A printer's control box, 350 × 220 × 254 mm outside, needs an inner panel to hold its electrics, 300 a year. It must carry two power supplies (215 × 115 and 159 × 97 mm), a contactor, a braking regulator, three motor drivers 34 × 118 mm and 75 mm deep, and two circuit boards (190 × 86 and 136 × 112 mm), 2.5 kg in all, and be wired before it goes in from above. From the middle of the box's underside, three M4 studs rise from the 1.2 mm thick floor at x = -100, 0 and 100, y = 82; a fan reaches in to x = 149, and stiffeners under the lid come down to z = 240.8. The box may be jerked at three times its weight.

One upright sheet used on both sides holds everything: supplies, contactor and regulator behind, drivers and boards in front. At 276 mm wide it ends 11 mm short of the fan, and at 238 mm it passes 2.8 mm under the stiffeners.

I make it of 3 mm aluminium, laser-cut with all its holes and bent once. The foot is 75 mm deep and reaches back to the three studs, so the nuts go on from behind. Its holes are 4.5 mm wide, which leaves 0.25 mm round each stud. The face of an M4 nut may be only 5.9 mm across: it bears on 0.7 mm of aluminium all round, where a 5.5 mm hole would leave it 0.2 mm. The upright stands free above the foot, so the bend carries the jerk: with the upright's own 0.5 kg, 3.0 × 3 × 9.81 × 0.12 = 10.6 N m, on 236 mm of foot 3 mm thick, gives 30 MPa, under a quarter of what 5052-H32 sheet bears before it yields.

The upright stands 20 mm behind the box's middle, which leaves the 75 mm deep drivers room for plugs in front. The boards sit on pressed standoffs, and the drivers and regulator on pressed studs, so one person can fit them on the bench.

CAD program (FreeCAD, mm):

```python
"""Inner panel. Supplies, contactor and shunt regulator behind it, drivers and boards in front."""

import math

import FreeCAD as App
import Part
from FreeCAD import Vector

Y = Vector(0, 1, 0)
Z = Vector(0, 0, 1)
SIDES = (-1, 1)
CLEAR = {3: 3.4, 4: 4.5, 5: 5.5, 6: 6.6, 8: 9.0}
CLINCH_HOLE = 4.2
BRACKET_T = 3
COVER_T = 1.2
BOARD_EDGE = 4.5
PANEL_L, PANEL_H, PANEL_Y, PANEL_FOOT = 276, 238, 20, 75  # the inner panel and all on it
PANEL_STUDS = [(x, 82) for x in (-100, 0, 100)]
CONTACTOR_AT = (120, 186)
CONTACTOR_HOLES = 60
SHUNT_AT = (-112, 188)
SHUNT_HOLES = 80
SUPPLIES = {"Motor supply": ((215, 115), (20, 72), (150, 50)), "Logic supply": ((159, 97), (0, 186), (78, 66))}  # size, middle, hole grid
DRIVER_XS = (-121, -77, -33)
DRIVER_Z = 75
DRIVER_HOLES = 112
MAIN_BOARD, MAIN_BOARD_AT = (190, 86), (20, 188)
IO_BOARD, IO_BOARD_AT = (136, 112), (66, 76)


def grid(wide, high, about=(0, 0)):
    """The corners of a hole pattern."""
    return [(about[0] + a * wide / 2, about[1] + b * high / 2) for a in SIDES for b in SIDES]


def board_holes(size, about=(0, 0)):
    return grid(size[0] - 2 * BOARD_EDGE, size[1] - 2 * BOARD_EDGE, about)


def drill(shape, points, way, d, depth):
    return shape.cut([Part.makeCylinder(d / 2, depth, Vector(*p), way) for p in points])


def flange(start, end, out, up, height, t):
    """An edge flange with an inside radius of t. start and end lie on its outer corner, out points away
    from the sheet that carries it, up along the flange."""
    start, end = Vector(*start), Vector(*end)

    def at(inward, upward):
        return start - out * inward + up * upward

    def bend(r):
        m = 2 * t - r * math.sqrt(0.5)
        return Part.Arc(at(2 * t, 2 * t - r), at(m, m), at(2 * t - r, 2 * t)).toShape()

    profile = Part.Wire([
        bend(2 * t),
        Part.makeLine(at(0, 2 * t), at(0, height)),
        Part.makeLine(at(0, height), at(t, height)),
        Part.makeLine(at(t, height), at(t, 2 * t)),
        bend(t),
        Part.makeLine(at(2 * t, t), at(2 * t, 0)),
    ])
    return Part.Face(profile).extrude(end - start)


UNIT_STUDS = [(x, PANEL_Y, z + s * holes / 2) for (x, z), holes in ((CONTACTOR_AT, CONTACTOR_HOLES), (SHUNT_AT, SHUNT_HOLES)) for s in SIDES]

t, l, floor = BRACKET_T, PANEL_L / 2, COVER_T
panel = Part.makeBox(PANEL_L, t, PANEL_H - floor - 2 * t, Vector(-l, PANEL_Y, floor + 2 * t))
panel = panel.fuse(flange((20 - l, PANEL_Y, floor), (l - 20, PANEL_Y, floor), -Z, Y, PANEL_FOOT, t)).removeSplitter()
panel = drill(panel, [(x, y, floor) for x, y in PANEL_STUDS], Z, CLEAR[4], t)  # no wider, for an M4 nut's face may be only 5.9 across
panel = drill(panel, [(x, PANEL_Y, z) for _, about, holes in SUPPLIES.values() for x, z in grid(*holes, about)], Y, CLEAR[4], t)
panel = drill(panel, [(x, PANEL_Y, DRIVER_Z + s * DRIVER_HOLES / 2) for x in DRIVER_XS for s in SIDES] + UNIT_STUDS, Y, 4, t)
panel = drill(panel, [(x, PANEL_Y, z) for x, z in board_holes(MAIN_BOARD, MAIN_BOARD_AT) + board_holes(IO_BOARD, IO_BOARD_AT)], Y, CLINCH_HOLE, t)

result = panel
Part.show(result)
```
